Four fuel and control units of a jet drone need a common shelf low in the body, between two upright frames whose faces are 132 mm apart. Take the front frame's face and the centre line as datum. The units stand on one level and use M4 screws from above.

The engine controller's screws are 34 mm aft and 63 mm to each side. The filter's are 75 and 119 mm aft, 83 mm left. The pump's are 71 and 123 mm aft, 7 mm right. The valve's are 74 and 120 mm aft, 90 mm right. Together they weigh 0.84 kg and see 10 g. Nobody can get a spanner underneath once the body is closed. Kerosene may drip on it. Quantity: 60 a year.

At 10 g the units push with only 82 N, so the shelf is about stiffness and holding nuts. I use 6 mm 6061 plate, 280 mm wide, laser cut and then pocketed from below to a 1.5 mm web. The top stays flat for the units' feet, and kerosene doesn't harm the anodised metal.

It is 131.8 mm long, so 0.1 mm of epoxy at each end bonds it to the frames. The full 6 mm edge gives that bond its height.

The screws need captive nuts. Eight 6.1 mm holes take the barrels of bonded anchor nuts, and each hole keeps a boss about 18 mm across at full thickness, wider than the nut's 11 mm flange. One 3 mm rib crosses the shelf under the controller's screws. Three more run from frame to frame under the filter, pump and valve, so each unit's load goes straight along a rib.

CAD program (build123d, mm):

```python
"""Pump shelf.

X runs aft, with the front frame's face at x = 3408; Y runs to the right from the centre line; Z is up from the middle of the plate's thickness.
"""

from build123d import *

TOP, BOTTOM = 1, -1
BOTH = (1, -1)
FRAME_T = 12
PANEL_T = 6
WEB, FLANGE, STIFFENER, POCKET_R = 1.5, 2, 3, 7  # what the pockets leave
NUT_HOLE = 6.1
BOX_X = 3376
BOX_W = 40
SPAR_FRAME_XS = (BOX_X - BOX_W / 2 - FRAME_T, BOX_X + BOX_W / 2)
ENGINE_FRAME_XS = (3540, 3890)
DECK_TAP = (10.5, 12)
SHELF_W = 280
FUEL_LINE_X = 3505
CONTROLLER = (110, 50, 26)
PUMP = (70, 36, 40)
VALVE = (36, 30, 50)
FILTER = (50, 28, 34)
FOOT_OUT = 8


def steps(start, end, count):
    return [start + (end - start) * k / count for k in range(count + 1)]


def sunk(place, depth):
    return place * Pos(0, 0, -depth)


SHELF_UNITS = {"controller": (CONTROLLER, 3442, 0), "filter": (FILTER, FUEL_LINE_X, -83), "pump": (PUMP, FUEL_LINE_X, 7), "valve": (VALVE, FUEL_LINE_X, 90)}


def feet(size):
    return [(side * (size[0] / 2 + FOOT_OUT), 0) for side in BOTH]


SHELF_HOLES = [at for size, x, y in SHELF_UNITS.values() for at in ([(x, y + out) for out, _ in feet(size)] if size == CONTROLLER else [(x + out, y) for out, _ in feet(size[1:])])]


def plate(outline, thick, holes=(), windows=(), notches=()):
    """A flat piece about z = 0. holes: (diameter, places); windows and notches: (width, height, places)."""
    with BuildPart() as piece:
        with BuildSketch():
            add(outline)
            for d, places in holes:
                with Locations(*places):
                    Circle(d / 2, mode=Mode.SUBTRACT)
            for width, height, places in windows:
                with Locations(*places):
                    RectangleRounded(width, height, min(width, height) / 4, mode=Mode.SUBTRACT)
            for width, height, places in notches:
                with Locations(*places):
                    Rectangle(width, height, mode=Mode.SUBTRACT)
        extrude(amount=thick / 2, both=True)
    return piece.part


def arcs(edge, first=0, last=1):
    """Lines and arcs that follow an edge within two tenths."""
    points = [edge @ share for share in steps(first, last, 6)]
    straight = Edge.make_line(points[0], points[-1])
    arc = straight if straight.distance_to(points[3]) < 0.2 else Edge.make_three_point_arc(*points[::3])
    if max(map(arc.distance_to, points)) < 0.2:
        return [arc]
    return arcs(edge, first, (first + last) / 2) + arcs(edge, (first + last) / 2, last)


def parallel(chain, distance):
    """The closed line that runs so far to the right of a chain of lines and arcs, and rolls round its corners."""
    def right(edge, share):
        return (edge % share).cross(Vector(0, 0, distance))

    runs = [[edge @ share + right(edge, share) for share in (0, 0.5, 1)] for edge in chain]
    edges = []
    for n, (edge, (start, middle, end)) in enumerate(zip(chain, runs)):
        arrival = runs[n - 1][2]
        if (start - arrival).length > 0.05:
            edges.append(Edge.make_tangent_arc(arrival, chain[n - 1] % 1, start))
            arrival = start
        edges.append(Edge.make_line(arrival, end) if edge.geom_type == GeomType.LINE else Edge.make_three_point_arc(arrival, middle, end))
    return Wire(edges)


def anticlockwise(wire):
    chain = wire.order_edges()
    points = [edge @ share for edge in chain for share in (0, 0.3, 0.7)]
    return chain if sum(a.cross(b).Z for a, b in zip(points, [*points[1:], points[0]])) > 0 else [edge.reversed() for edge in chain[::-1]]


def pocket_plan(rim, holes, windows, notches, lands):
    """All that a cutter clears inside the rim, leaving a flange along each edge, a boss round each hole, and the lands."""
    reach = FLANGE + POCKET_R
    margins = [Face(parallel([arc, arc.reversed()], reach)) for edge in rim.face().outer_wire().edges() for arc in arcs(edge)]
    with BuildSketch() as centres:
        add(rim)
        for margin in margins:
            add(margin, mode=Mode.SUBTRACT)
        for d, places in holes:
            with Locations(*places):
                Circle(d / 2 + POCKET_R + (3 if d > 12 else 6), mode=Mode.SUBTRACT)
        for boxes, grow, corner in ((windows, reach, 0.25), (notches, reach, 0), (lands, POCKET_R, 0)):
            for width, height, places in boxes:
                with Locations(*places):
                    RectangleRounded(width + 2 * grow, height + 2 * grow, grow + max(corner * min(width, height), 1), mode=Mode.SUBTRACT)
    return [Face(parallel(anticlockwise(face.outer_wire()), POCKET_R), [parallel(anticlockwise(island), -POCKET_R) for island in face.inner_wires()])
            for face in centres.faces() if face.area > 4 * POCKET_R]


def pocketed(outline, thick, holes=(), windows=(), notches=(), lands=(), side=TOP, rim=None, taps=()):
    """A plate that is milled from one side down to a web. lands: (width, height, places) that keep its thickness; taps: places of tapped M4 holes in its edge, of which this shelf has none."""
    blank = plate(outline, thick, holes, windows, notches)
    bosses = [(12, DECK_TAP[1] + 6, [tuple(sunk(tap, DECK_TAP[1] / 2).position)[:2]]) for tap in taps]
    pockets = pocket_plan(rim or outline, holes, windows, notches, [*lands, *bosses])
    with BuildPart() as piece:
        add(blank)
        with BuildSketch(Plane.XY.offset(side * (WEB - thick / 2))):
            add(pockets)
        extrude(amount=thick, dir=(0, 0, side), mode=Mode.SUBTRACT)
        if taps:
            with Locations(*taps):
                CounterBoreHole(TAP_DRILL[4] / 2, 2, *DECK_TAP)
    return piece.part


def stiffeners(*stations, width=STIFFENER):
    return width, 1000, [(station, 0) for station in stations]


TAP_DRILL = {2: 1.6, 3: 2.5, 4: 3.3, 5: 4.2, 6: 5, 8: 6.8, 10: 8.5}

front = SPAR_FRAME_XS[1] + FRAME_T
with BuildSketch() as outline:
    with Locations((front + 0.1, 0)):
        Rectangle(ENGINE_FRAME_XS[0] - front - 0.2, SHELF_W, align=(Align.MIN, Align.CENTER))

result = pocketed(outline.sketch, PANEL_T, [(NUT_HOLE, SHELF_HOLES)], lands=[stiffeners(SHELF_UNITS["controller"][1]), (1000, STIFFENER, [(x, y) for _, x, y in list(SHELF_UNITS.values())[1:]])], side=BOTTOM)
```
